The battery of a toy quadcopter lies loose in the belly of the plastic body until something holds it down.

- Cell: a soft foil pouch with a flat underside, 18 × 23 mm, 6.5 g with its protection strip.
- Belly: a flat plastic floor, about 19 mm between the side walls. Air slots cut into it from both long sides, to within 9 mm of the centre line, and must stay open.
- The pouch swells with age and needs the height above it, so no more than 0.3 mm may be lost below.
- A crash can pull the cell off the floor with 20 N.
- Nothing sharp or hard may press on the foil.
- It is fitted by hand, without waiting for anything to set. 100,000 a year.

Double-sided foam tape holds at once, spreads the load over the soft foil and takes little height. A clip would need room and would press on the pouch at its edges.

At 0.2 mm thick it stays inside the height allowed. The piece is 14 × 18 mm, about 250 mm², so 20 N pulls with only 0.08 MPa. It ends 7 mm from the centre line, 2 mm short of the air slots, and leaves a margin inside the cell's outline for placing by hand.

Die cutting suits so plain a shape. The corners are rounded to 1 mm, which helps to keep them from lifting when the backing is peeled off.

CAD program (OpenSCAD, mm):

```openscad
// Cell tape.

$fn = 96;

tape_w = 14;
tape_l = 18;
tape_t = 0.2;
pad_corner = 1;  // radius of the corners

linear_extrude(tape_t)
    offset(r = pad_corner)
        square([tape_w - 2 * pad_corner, tape_l - 2 * pad_corner], center = true);
```
